The turning outer body of a hub motor, which is also the wheel's rim. Positions are from the tyre's middle, outboard positive.

- Tyre: bead seat 152 mm, inboard flange 168 mm from −18 to −25.
- Loose outboard rim half: 131.1 mm bore, seated at +4, six M5 screws on 141 mm reaching 12 mm in.
- Magnet ring: 125.08 mm outside, −15 to +15, pressed in from inboard with retaining compound, which carries the torque when the warm aluminium lets go. Ring and magnets (111 mm inside) need an end stop.
- Motor cover: spigot 125.96 × 3 mm, seated at −19, six M4 screws on 134 mm reaching 8.5 mm in.
- Bearing 35 × 11 from +27; outside it a 28 × 5 shaft seal, changeable from outside.
- Windings reach +21; the air gap is 0.5 mm.
- Loads: 1.6 kN radial, 12.6 N m.
- 200 a year.

With an air gap of only 0.5 mm, the bearing seat, ring seat and cover register must share one axis. All three open inboard, so they are bored in one chucking. The register is 126 mm across, wider than the 125 mm ring seat, so the ring passes it untouched. A shoulder of 113 mm bore stops ring and magnets.

Aluminium 6061 keeps the wheel light and carries heat outward. The end disc is about 4 mm thick and clears the windings by 3 mm or more.

A 1.5 mm web parts bearing and seal, so the seal presses in from outside. Its 24 mm bore lets a sleeve back the bearing's inner ring during assembly.

The rim screws' holes go 16.5 mm deep from one side and the cover's 13.5 mm from the other, in a band 23 mm long. They would overlap by 7 mm, so the two circles are set 30 degrees apart.

The part in FreeCAD (millimetres):

```python
"""Rotor shell. Cup with the outboard bearing and the fixed rim flange; rotor ring and magnets stop on its shoulder."""

import FreeCAD as App
import Part
from FreeCAD import Vector
from math import cos, radians, sin, tan

LEAD_IN = 0.5
BEAD_R = 76
BEAD_HALF = 18
FLANGE_R = 84
FLANGE_Z = 25
SPLIT_Z = 4
PILOT_R = 65.5
RIM_SCREW_R, COVER_SCREW_R, WHEEL_SCREWS = 70.5, 67, 6
RIM_TAP, COVER_TAP = 13.5, 10.5
COVER_Z = -19
COVER_R = 71
REGISTER_R, REGISTER_L = 63, 3.5  # wider than the rotor ring, which passes it
STACK = 30
MAGNET_STOP_R = 56.5
RING_R = 62.5
HUB_BEARING = (15, 35, 11, 21.4)  # 6202: bore, outside, width, inner ring
BEARING_OUT = 27
LIP_SEAL_D = 28
SEAL_SEAT = 5.5
BOSS_R = 21
SEAL_STOP, SEAL_STOP_D = 1.5, 24  # web between bearing and seal; its bore passes the press's sleeve to the inner ring
UP = Vector(0, 0, 1)
DOWN = Vector(0, 0, -1)


def polar(r, angle):
    return r * cos(radians(angle)), r * sin(radians(angle))


def screw_circle(r, start):
    return [polar(r, start + k * 360 / WHEEL_SCREWS) for k in range(WHEEL_SCREWS)]


def outline(points):
    """A closed outline through corners (u, v); a third value is that corner's radius."""
    corners = [Vector(p[0], 0, p[1]) for p in points]
    spans = []
    for i, (u, v, *radius) in enumerate(points):
        corner = corners[i]
        if radius:
            r = radius[0]
            back = (corners[i - 1] - corner).normalize()
            ahead = (corners[(i + 1) % len(corners)] - corner).normalize()
            half = back.getAngle(ahead) / 2
            inward = (back + ahead).normalize()
            setback = r / tan(half)
            middle = corner + inward * (r / sin(half) - r)
            spans.append([corner + back * setback, middle, corner + ahead * setback])
        else:
            spans.append([corner])

    edges = []
    for i, span in enumerate(spans):
        edges.append(Part.LineSegment(spans[i - 1][-1], span[0]).toShape())
        if len(span) == 3:
            edges.append(Part.Arc(*span).toShape())
    return Part.Face(Part.Wire(edges))


HOUSING_R = (HUB_BEARING[1] - 0.02) / 2
BEARING_W = HUB_BEARING[2]
BOSS_L = BEARING_W + SEAL_STOP + SEAL_SEAT
RIM_SCREWS, COVER_SCREWS = screw_circle(RIM_SCREW_R, 30), screw_circle(COVER_SCREW_R, 0)


def bearing_seat(z, way):
    """Bore for a 6202 bearing, from the bearing's inner face outward to the web."""
    web = z + way * BEARING_W
    return [(HOUSING_R + LEAD_IN, z), (HOUSING_R, z + way * LEAD_IN), (HOUSING_R, web), (SEAL_STOP_D / 2, web)]


def seal_seat(z, way):
    """Bore for a DIN 3760 seal, from the boss's end inward to the web: the seal goes in last, from outside"""
    mouth, web, r = z + way * BOSS_L, z + way * (BEARING_W + SEAL_STOP), LIP_SEAL_D / 2
    return [(r + LEAD_IN, mouth), (r, mouth - 2 * way * LEAD_IN), (r, web), (SEAL_STOP_D / 2, web)]


SHELL_OUTSIDE = [(BOSS_R - 1, BEARING_OUT + BOSS_L), (BOSS_R, BEARING_OUT + BOSS_L - 1), (BOSS_R + 1, BEARING_OUT + 4, 4), (PILOT_R - 1, BEARING_OUT + 1), (PILOT_R, BEARING_OUT),
                 (PILOT_R, SPLIT_Z), (BEAD_R - LEAD_IN, SPLIT_Z), (BEAD_R, SPLIT_Z - LEAD_IN), (BEAD_R, -BEAD_HALF), (FLANGE_R, -BEAD_HALF, 3), (FLANGE_R, -FLANGE_Z)]
SHELL_INSIDE = [(FLANGE_R - 2, -FLANGE_Z), (COVER_R + 0.5, COVER_Z), (REGISTER_R + LEAD_IN, COVER_Z), (REGISTER_R, COVER_Z + LEAD_IN), (REGISTER_R, COVER_Z + REGISTER_L),
                (RING_R, COVER_Z + REGISTER_L + 1.5), (RING_R, STACK / 2), (MAGNET_STOP_R, STACK / 2), (MAGNET_STOP_R, BEARING_OUT - 3, 2), (BOSS_R + 3, BEARING_OUT), *bearing_seat(BEARING_OUT, 1)]
SHELL_SEAL_SEAT = seal_seat(BEARING_OUT, 1)

shell = outline(SHELL_OUTSIDE + SHELL_INSIDE + SHELL_SEAL_SEAT[::-1]).revolve(Vector(0, 0, 0), Vector(0, 0, 1), 360)

holes = []
for x, y in RIM_SCREWS:
    holes.append(Part.makeCylinder(5 / 2, RIM_TAP, Vector(x, y, SPLIT_Z), DOWN))
    holes.append(Part.makeCylinder(4.2 / 2, RIM_TAP + 3, Vector(x, y, SPLIT_Z), DOWN))
for x, y in COVER_SCREWS:
    holes.append(Part.makeCylinder(4 / 2, COVER_TAP, Vector(x, y, COVER_Z), UP))
    holes.append(Part.makeCylinder(3.3 / 2, COVER_TAP + 3, Vector(x, y, COVER_Z), UP))

result = shell.cut(holes).removeSplitter()
Part.show(result)
```
